An upright traction motor stands on a slewing ring and reaches through it into a gearbox. This is the motor's lower end. Datum: its seating plane, on the 2 mm dust ring that covers the slewing ring, z up, angles about the axis.

- Ring: bore Ø124. Six M8 screws at radius 82: 2°, 38°, 122°, 158°, 242°, 278°. An M8 breather tube at 17°.
- Gearbox lid: bore Ø72, z = -68 to -51, oil below; O-ring 68 x 2.5.
- Rotor bearing 52 x 15, z = -51 to -36, with a circlip above; shaft seal Ø47 x 7 below.
- Motor frame: bore Ø118, stands at z = 14. Four M5 tie rods at radius 68.3: 50° and every 90°. Winding Ø103, down to z = 20.
- A sensor at radius 91, z = 8, needs a home mark at 60°.
- Bearing load 1.6 kN, brake torque 16 Nm.
- Light; 400 a year.

The part is a flange, a cone and a nose in one, hollow inside: a shape for casting. At 400 a year a sand pattern pays, and A356 keeps it light. Seats, faces and threads are machined afterwards.

The flange is Ø180 x 14, so its rim runs 1 mm from the sensor. Fourteen millimetres also let the M5 tie rods engage over 12 mm, the 2.4 diameters of thread that aluminium needs. A 3 mm spigot centres the frame.

Below, a Ø122 shoulder enters the ring, and a cone with a wall of about 12 mm narrows to the Ø71.9 nose. It carries the bearing's load up to the flange. Inside, a funnel opens from the Ø52 bearing seat toward the winding. The bearing sits against a step and under a circlip, with the shaft seal in its own Ø47 bore beneath.

The home mark is a notch 30 mm wide, cut 15 mm into the rim. A second one lies at 194°.

CAD program (FreeCAD, mm):

```python
"""Lower shield."""

import FreeCAD as App
import Part
from FreeCAD import Vector
from math import cos, radians, sin

CLEAR = {3: 3.4, 4: 4.5, 5: 5.5, 6: 6.6, 8: 9, 10: 11, 12: 13}
SPIGOT = 0.1  # a wide turned spigot in a turned or milled seat, under size
INNER_BORE = 124
INNER_H = 34
RING_GEAR_Z, RING_GEAR_T = 287, 18
INNER_Z = RING_GEAR_Z + RING_GEAR_T
TOP_COVER_Z = 273
BREATHER_R = 82
BREATHER_ANGLE = 17
DUST_RING_T = 2
FLANGE_Z = INNER_Z + INNER_H + DUST_RING_T
FLANGE_D, FLANGE_T, FLANGE_SCREW_R = 180, 14, 82
FLANGE_SCREW_ANGLES = [20 + 120 * k + side * 18 for k in range(3) for side in (-1, 1)]
NOTCH_ANGLES, NOTCH_W, NOTCH_R, NOTCH_CORNER = [194, 60], 30, 75, 6
NOSE_D, NOSE_L = 72, FLANGE_Z - TOP_COVER_Z
FRAME_TURN = -40
TIE_R = 68.3
TIE_ANGLES = [0, 90, 180, 270]
SPIGOT_H = 3
FRAME_STEP_D = 118
MOTOR_BEARING, MOTOR_BEARING_Z = (25, 52, 15), (290, 506)
MOTOR_SEAL = (24, 47, 7)
NOSE_RING_Z = 282


def polar(r, angle):
    return (r * cos(radians(angle)), r * sin(radians(angle)))


def circle_of(r, angles):
    return [polar(r, a) for a in angles]


def section(*corners):
    """Half a turned piece, from corners (diameter, z); a third value is a chamfer."""
    spots = [Vector(c[0] / 2, 0, c[1]) for c in corners]
    points = []
    for k, (corner, spot) in enumerate(zip(corners, spots)):
        if len(corner) > 2:
            for other in (spots[k - 1], spots[(k + 1) % len(spots)]):
                points.append(spot + (other - spot).normalize() * corner[2])
        else:
            points.append(spot)
    return Part.Face(Part.makePolygon(points + points[:1]))


BREATHER_SPOT = polar(BREATHER_R, BREATHER_ANGLE)
CLIP_GROOVE = (55, 2.15)  # DIN 472, 52 x 2
NOSE_GROOVE = (NOSE_D - 4, 3.4)  # for an O-ring 68 x 2.5
LOWER_CLIP_Z = MOTOR_BEARING_Z[0] + MOTOR_BEARING[2] - FLANGE_Z
SHOULDER, FUNNEL = (INNER_BORE - 2, -5), [(108, FLANGE_T + SPIGOT_H), (106, 5), (MOTOR_BEARING[1], LOWER_CLIP_Z + 7)]
TIE_SPOTS = circle_of(TIE_R, [FRAME_TURN + a for a in TIE_ANGLES])


def lower_shield_section():
    """From the flange's underside."""
    bearing, cup, top = MOTOR_BEARING_Z[0] - FLANGE_Z, MOTOR_BEARING[1], FLANGE_T + SPIGOT_H
    clip, nose, ring = LOWER_CLIP_Z, NOSE_D - SPIGOT, NOSE_RING_Z - FLANGE_Z
    return section((MOTOR_SEAL[1], -NOSE_L, 0.8), (nose, -NOSE_L, 1.5), (nose, ring - NOSE_GROOVE[1] / 2), (NOSE_GROOVE[0], ring - NOSE_GROOVE[1] / 2),
                   (NOSE_GROOVE[0], ring + NOSE_GROOVE[1] / 2), (nose, ring + NOSE_GROOVE[1] / 2), (nose, clip), SHOULDER, (SHOULDER[0], 0),
                   (FLANGE_D, 0, 0.5), (FLANGE_D, FLANGE_T, 0.5), (FRAME_STEP_D - SPIGOT, FLANGE_T), (FRAME_STEP_D - SPIGOT, top, 0.5), *FUNNEL,
                   (cup, clip + CLIP_GROOVE[1]), (CLIP_GROOVE[0], clip + CLIP_GROOVE[1]), (CLIP_GROOVE[0], clip), (cup, clip), (cup, bearing), (MOTOR_SEAL[1], bearing))


# the seam of the turned faces lies in a notch, so the rim stays in whole faces
shield = lower_shield_section().revolve(Vector(0, 0, 0), Vector(0, 0, 1), 360)
shield = shield.rotated(Vector(0, 0, 0), Vector(0, 0, 1), NOTCH_ANGLES[0])

notch = Part.makeBox(NOTCH_W, NOTCH_W, FLANGE_T, Vector(NOTCH_R, -NOTCH_W / 2, 0))
notch = notch.makeFillet(NOTCH_CORNER, [e for e in notch.Edges if e.BoundBox.ZLength > FLANGE_T / 2])
cuts = [notch.rotated(Vector(0, 0, 0), Vector(0, 0, 1), angle) for angle in NOTCH_ANGLES]

for x, y in circle_of(FLANGE_SCREW_R, FLANGE_SCREW_ANGLES) + [BREATHER_SPOT]:
    cuts.append(Part.makeCylinder(CLEAR[8] / 2, FLANGE_T, Vector(x, y, 0)))
for x, y in TIE_SPOTS:
    cuts.append(Part.makeCylinder(2.5, FLANGE_T, Vector(x, y, 0)))

result = shield.cut(cuts).removeSplitter()
Part.show(result)
```
